- Seals a signal lead where it leaves an encoder's metal cover.
- Datum: the flat seat round the outlet is z = 0, outward positive; the lead runs along z.
- Well in the seat: 12.4 x 9 mm, corners R2, 3.5 mm deep. A hollow behind it breaks through its mouth and floor; the wall is whole from 1.4 mm below the seat downward.
- Lead: 6.5 mm across, through the well's middle.
- Under the well a hexagonal ferrule, 8 mm across flats, is crimped on the lead. A 60 N pull presses it outward against this part.
- A flat plastic cap with a 6.8 mm hole is screwed down onto the seat.
- IP65, about 102 °C, some oil.
- 20,000 a year.

The wall is broken near its mouth, so the seal is a bead below that and not the whole flank. The bead runs from 1.7 to 3.1 mm below the seat and is 0.3 mm larger than the well all round. The wall squeezes it, and through it squeezes the rubber onto the lead.

Elsewhere the plug is 0.2 mm smaller than the well all round, so it slides in easily and the rubber has somewhere to go. It stands 0.2 mm above the seat, and the cap presses it down. The bore equals the lead, 6.5 mm.

The plug fills the well's depth, so a pull on the lead passes from ferrule through rubber to cap. That has some give and is to be tested.

It is pressed in NBR, in a mould that parts at the upper end. Ordinary NBR bears only about 100 °C in long service, so the grade must be a heat-resistant one, rated for 120 °C. No seam crosses the bead, which is soft enough to be stripped out.

The model, in build123d:

```python
"""Encoder grommet. A plug whose bead seals in the cover's well; z = 0 is the seat. Drawn unsqueezed; the cap presses it down by SQUEEZE."""

from build123d import *

WELL_W = 12.4
WELL_H = 9
WELL_CORNER = 2
WELL_DEEP = 3.5
LEAD_D = 6.5
BEAD_AT, BEAD_W, BEAD_TIGHT, BEAD_ROOT_PLAY = 1.7, 1.4, 0.3, 0.2  # the well's wall squeezes the encoder grommet's bead, and so the grommet onto the lead
GASKET_T = 1
GASKET_FITTED = 0.8
SQUEEZE = GASKET_T - GASKET_FITTED


def edges_at(builder, z):
    return builder.edges().filter_by_position(Axis.Z, z - 0.01, z + 0.01)


def well_outline(z, grown=0):
    """The grommet's well at z over the seat, grown all round by so much."""
    with BuildSketch(Plane.XY.offset(z)) as outline:
        RectangleRounded(WELL_W + 2 * grown, WELL_H + 2 * grown, WELL_CORNER + grown)
    return outline.sketch


with BuildPart() as grommet:
    extrude(well_outline(-BEAD_AT, BEAD_TIGHT), amount=-BEAD_W)
    fillet(edges_at(grommet, -BEAD_AT) + edges_at(grommet, -BEAD_AT - BEAD_W), 1.5 * BEAD_TIGHT)
    extrude(well_outline(SQUEEZE, -BEAD_ROOT_PLAY), amount=-WELL_DEEP - SQUEEZE)
    Hole(LEAD_D / 2)

result = grommet.part
```
